Two Ø35 shafts meet end to end, slightly out of line, with an acetal disc floating between them. Design the hub that fits either shaft and drives the disc.

Measure from the shaft's end. The disc's face is 0.5 away. The disc is Ø120 with a Ø36 bore, and has a slot across it 24.2 wide and 11 deep. Each shaft has a 10 × 8 × 32 key, 3 proud, centred 19.25 back from the end. Behind the hub a fixed face stands 40 back on one shaft and 39 on the other. Torque is 110 N·m, 165 at peak, in both directions at 31 rpm. The hub must not creep along the shaft. Sea water all round; 80 needed yearly.

The hub is 316, turned and bored from Ø95, with a tongue milled across its face.

The tongue is 24 wide, 0.2 less than the slot, and 10.5 high. It enters the disc by 10 and stays 1 clear of the slot's floor. At peak it presses on two flanks, each about 32 × 10 at a mean lever of 30: 165 / (2 × 0.030) = 2.75 kN, or 8.6 MPa, which acetal bears. A smaller diameter would raise that quickly, since both lever and area shrink.

The key carries 165 / 0.0175 = 9.4 kN on 22 × 3 mm, 143 MPa. That is high but below 316's yield of about 200.

The body is 38.5 long: enough for the whole key, and 0.5 short of the nearer fixed face. An M8 set screw opposite the key stops it creeping.

The model, in CadQuery:

```python
"""Coupling hub. Half of an Oldham coupling; the tongue stands on z = 0, along y."""

import cadquery as cq

SHAFT_D = 35
COUPLING_D = 95
COUPLING_L = 38.5
TONGUE_W = 24
TONGUE_H = 10.5
KEYS = {25: (8, 7, 4), 30: (8, 7, 4), 35: (10, 8, 5)}  # shaft: width, height, depth in the shaft


def keyway_reach(d):
    return d / 2 + KEYS[d][1] - KEYS[d][2] + 0.3


def keyway(d):
    """A DIN 6885 keyway on the +x side of a bore along z."""
    return cq.Workplane("XY").box(keyway_reach(d), KEYS[d][0], 2000, centered=(False, True, True))


body = (
    cq.Workplane("XY", origin=(0, 0, -COUPLING_L))
    .circle(COUPLING_D / 2)
    .circle(SHAFT_D / 2 + 0.02)
    .extrude(COUPLING_L + TONGUE_H)
    .faces("<Z").edges().chamfer(1)
    .faces(">Z").edges(cq.selectors.RadiusNthSelector(-1)).chamfer(1)
)

tongue_sides = (
    cq.Workplane("XY")
    .pushPoints([(s * (TONGUE_W + COUPLING_D) / 2, 0) for s in (1, -1)])
    .rect(COUPLING_D, COUPLING_D)
    .extrude(TONGUE_H)
)

cross_hole = (
    cq.Workplane("YZ", origin=(-COUPLING_D / 2, 0, -COUPLING_L / 2))
    .circle(8 / 2)
    .extrude(COUPLING_D / 2)
)

result = body.cut(tongue_sides).cut(keyway(SHAFT_D)).cut(cross_hole)
```
